Background: a hand-held pendant hangs in a folded steel band on a robot's column. When someone presses its keys there, it must not rock. This plate backs it up and also holds the band to the column.

Datum: the column's outer face on its centreline, at bench level; x outward, z up.

1. Column: 60 wide, 5 mm wall, M4 threads through it at y = ±6, z = 112.5 and 200.
2. Band: its back is 2 mm thick and lies on the column from z = 103 to 122.6, with clearance holes at the lower pair of threads. Its side walls bend outward; the flat part ends at y = ±36.2.
3. Pendant: flat back at x = 7, reaching from z = 18 to 226. Nothing may stand proud and scratch it.
4. Key presses: 50 N, between z = 28 and 116.
5. 200 a year.

The plate fills the gap behind the pendant. At 6.8 mm thick it leaves 0.2 mm, so the pendant slides in freely and meets the plate when a key is pressed. A lower edge at z = 98, just under the band, would leave the lowest 70 mm of keys without backing, and a press there would tip the pendant. So the plate reaches down to z = 25, 3 mm below the lowest press. It is milled from 6061-T6 in two set-ups and anodised.

It is 66 mm wide and 192 mm high. One edge stops 0.2 mm before the band's bend; the other is level with the column's edge.

A recess 2 mm deep and 20 mm high crosses the back. The band lies in it with 0.2 mm to spare above and below, so it is trapped between plate and column and cannot tilt about its screws.

Four countersunk M4 screws hold the plate, with their heads level with the face. The lower two pass through the band as well. M4 x 12 screws reach 5.2 mm past the plate, the full thickness of the column's wall.

CAD program (OpenSCAD, mm):

```openscad
// Pendant plate, drawn where it sits on the robot: the brief's datum is at x = 360, y = 30, z = 0 here.

$fn = 96;
eps = 0.01;

CLEARANCE = 4.5;  // for an M4 screw
THICK = 2;

function about(middle, size) = [middle - size / 2, middle + size / 2];
function mid(span) = (span[0] + span[1]) / 2;
function inset(span, by) = [span[0] + by, span[1] - by];

FRAME_W = 360;
COLUMN_Y = [0, 60];
PENDANT_X = [367, 402];
PENDANT_WAIST = [122, 148];
BAND_Z = [103, PENDANT_WAIST[0] + 0.6];
PENDANT_PLATE = [[FRAME_W, PENDANT_X[0] - 0.2], [-6, 60], [25, 217]];  // reaches below the lowest key, so that no press tips the pendant
CORNER_R = 3;

// ISO 10642 flat screws, driven towards -x
SCREW_D = 4;
SCREW_GRIP = 6.8;
SCREW_Y = about(mid(COLUMN_Y), 12);
SCREW_Z = [112.5, 200];

module block(x, y, z) {
    translate([x[0], y[0], z[0]])
        cube([x[1] - x[0], y[1] - y[0], z[1] - z[0]]);
}

// A plate across x, with its corners rounded
module rounded_plate(x, y, z, radius) {
    translate([x[0], y[0], z[0]])
        rotate([90, 0, 90])
            linear_extrude(x[1] - x[0])
                translate([radius, radius])
                    offset(r = radius)
                        square([y[1] - y[0] - 2 * radius, z[1] - z[0] - 2 * radius]);
}

// Clearance hole, countersunk for a flat screw; the seat is at z = 0 and the screw points along +z
module clear() {
    rim = 1.12 * SCREW_D;
    sink = rim - SCREW_D / 2;
    translate([0, 0, -eps])
        cylinder(d = CLEARANCE, h = SCREW_GRIP + 2 * eps);
    translate([0, 0, -eps])
        cylinder(r1 = rim + eps, r2 = SCREW_D / 2, h = sink + eps);
}

module pendant_plate() {
    x = PENDANT_PLATE[0];
    y = PENDANT_PLATE[1];
    z = PENDANT_PLATE[2];
    difference() {
        rounded_plate(x, y, z, CORNER_R);
        block([x[0] - eps, x[0] + THICK], inset(y, -eps), inset(BAND_Z, -0.2));
        for (sy = SCREW_Y, sz = SCREW_Z)
            translate([x[1], sy, sz])
                rotate([0, -90, 0])
                    clear();
    }
}

pendant_plate();
```
